This piece locks a slide-in fan tray in its bay. The hand that pulls the handle must also release it, with 25 N at most. Locked, it must hold a 250 N pull on the tray.

Datum: inner face of the tray's right wall, x outward, y toward the handle, z from the studs' line, in mm.

- M3 studs: y5 and y23.
- Wall, 1 thick: two openings, y78–90, at z-13 to -10 and z10 to 13.
- Bay wall: face at x2.8; its catch edge is at y89.5, with a recess 4 deep on the stud side.
- Fan: nothing beyond x-19 up to y94.
- Front plate: y111–113, opening x-18.7 to -10, z±6.
- Handle leg: outer face x-24.7, from y113, z±6.

Squeezing must not be able to overbend it. Make 3,000 a year, for indoor use.

One leaf does the work of lever, pivot and spring: 1 mm 301 stainless spring strip, laser-cut and formed in simple press tools.

- A close hole and a slot on the two studs set its line.
- The leaf steps inward behind the studs, and a rib folds out from each edge of the arm. The ribs carry the teeth through the wall, and their ends rest on it.
- The teeth ramp up to x 5.3, so they enter the bay's wall by 2.5 mm. Their square edges stand at y 89, 0.5 mm short of the catch.
- The thumb tab passes the front plate and ends in a 6 mm hook. This meets the handle's leg after 7.7 mm, before the leaf is overbent.

Release should take about 14 N, at 14 x 98 / 2.33 = 590 MPa beside the studs. A 250 N pull gives about 500 MPa where the ribs begin. Both call for hard strip, and both are to be tested.

The model, in OpenSCAD:

```openscad
// Latch. Its root lies on the wall at x = 0, with the leaf's lower edge at z = 0 and the studs' line at z = 7;
// a rib with a ramped tooth is folded out from each edge of the arm.

$fn = 96;
eps = 0.01;

WIDTH = 180;
T = 1;  // sheet of pan and lid
LID_X = WIDTH / 2;
PAN_X = LID_X - T - 0.3;
WALL_X = PAN_X - T;  // inner face of the side walls
LEAF_T = 1;
LEAF_R = 4;
LEAF_W = 14;
LEAF_L = 133;
LEAF_STUDS = [5, 23];  // a close hole and a slot set the leaf's line
LEAF_HOLE = 3.1;
LEAF_SLOT = 3.7;
LEAF_KNEE = 30;  // the leaf bends here
JOGGLE = 5.5;
JOGGLE_ANGLE = 30;
RIB_FROM = 43;  // two ribs stiffen the arm, carry the teeth and rest on the wall with their ends
RIB_TO = 93;
RIB_GAP = 0.5;
TOOTH_FROM = 79;
TOOTH_TO = 89;
TOOTH_LAND = 2;
TOOTH_FOOT = 1.5;
CATCH = 3;
TOOTH_TIP = LID_X + CATCH - WALL_X;
THUMB_KNEE = 96;  // the thumb tab lies beside the handle's leg: one grip squeezes both
THUMB_JOGGLE = 5.5;
THUMB_W = 10;
HOOK = 6;
THUMB_X = WALL_X - JOGGLE - THUMB_JOGGLE;

// Direction of the run that starts at point i.
function direction(line, i) = (line[i + 1] - line[i]) / norm(line[i + 1] - line[i]);

function left_normal(v) = [-v.y, v.x];

// A line with its corners rounded to radius r, moved to its left by d.
function bent_line(line, r, d) =
    let (last = len(line) - 1)
    [
        line[0] + d * left_normal(direction(line, 0)),
        for (i = [1 : last - 1])
            let (
                a = direction(line, i - 1),
                b = direction(line, i),
                turn = atan2(cross(a, b), a * b),
                mitre = (left_normal(a) + left_normal(b)) / (1 + a * b),
                centre = line[i] + sign(turn) * r * mitre,
                steps = max(1, round(abs(turn) / 360 * $fn))
            )
            for (k = [0 : steps])
                let (
                    angle = turn * k / steps,
                    normal = left_normal(a) * cos(angle) - a * sin(angle)
                )
                centre + (d - sign(turn) * r) * normal,
        line[last] + d * left_normal(direction(line, last - 1))
    ];

// A strip of sheet, bent at each corner of its middle line; r is the inner radius.
module folded(middle_line, length, t, r) {
    left = bent_line(middle_line, r + t / 2, t / 2);
    right = bent_line(middle_line, r + t / 2, -t / 2);
    linear_extrude(length)
        polygon(concat(left, [for (i = [len(right) - 1 : -1 : 0]) right[i]]));
}

// The free edge of one of the latch's ribs: its tooth, and then the foot that rests on the wall.
function rib_edge() = [
    [-RIB_GAP, RIB_FROM], [-RIB_GAP, TOOTH_FROM], [TOOTH_FOOT, TOOTH_FROM], [TOOTH_TIP, TOOTH_TO - TOOTH_LAND],
    [TOOTH_TIP, TOOTH_TO], [0, TOOTH_TO], [0, RIB_TO]
];

root = -LEAF_T / 2;
run = 1 / tan(JOGGLE_ANGLE);
arm = root - JOGGLE;
thumb = root - JOGGLE - THUMB_JOGGLE;
nose = LEAF_L - LEAF_T / 2;
low = -LEAF_R - LEAF_T / 2;

module leaf() {
    folded(
        [[root, 0], [root, LEAF_KNEE], [arm, LEAF_KNEE + JOGGLE * run], [arm, RIB_TO]],
        LEAF_W, LEAF_T, LEAF_R
    );
}

module thumb_tab() {
    translate([0, 0, (LEAF_W - THUMB_W) / 2])
        folded(
            [[arm, RIB_TO - eps], [arm, THUMB_KNEE], [thumb, THUMB_KNEE + THUMB_JOGGLE * run],
             [thumb, nose], [THUMB_X - WALL_X - HOOK, nose]],
            THUMB_W, LEAF_T, LEAF_R
        );
}

module ribs() {
    translate([0, RIB_TO, 0])
        rotate([90, 0, 0])
            folded(
                [[TOOTH_TIP + eps, LEAF_W - low], [arm, LEAF_W - low], [arm, low], [TOOTH_TIP + eps, low]],
                RIB_TO - RIB_FROM, LEAF_T, LEAF_R
            );
}

module rib_trim() {
    linear_extrude(4 * LEAF_W, center = true)
        polygon(concat(rib_edge(), [
            [0, RIB_TO + eps], [2 * TOOTH_TIP, RIB_TO + eps],
            [2 * TOOTH_TIP, RIB_FROM - eps], [-RIB_GAP, RIB_FROM - eps]
        ]));
}

module stud_holes() {
    translate([-LEAF_T - eps, 0, 0])
        rotate([90, 0, 90])
            linear_extrude(LEAF_T + 2 * eps) {
                hull()
                    for (side = [-1, 1])
                        translate([LEAF_STUDS[0] + side * (LEAF_SLOT - LEAF_HOLE) / 2, LEAF_W / 2])
                            circle(d = LEAF_HOLE);
                translate([LEAF_STUDS[1], LEAF_W / 2])
                    circle(d = LEAF_HOLE);
            }
}

difference() {
    union() {
        leaf();
        thumb_tab();
        ribs();
    }
    rib_trim();
    stud_holes();
}
```
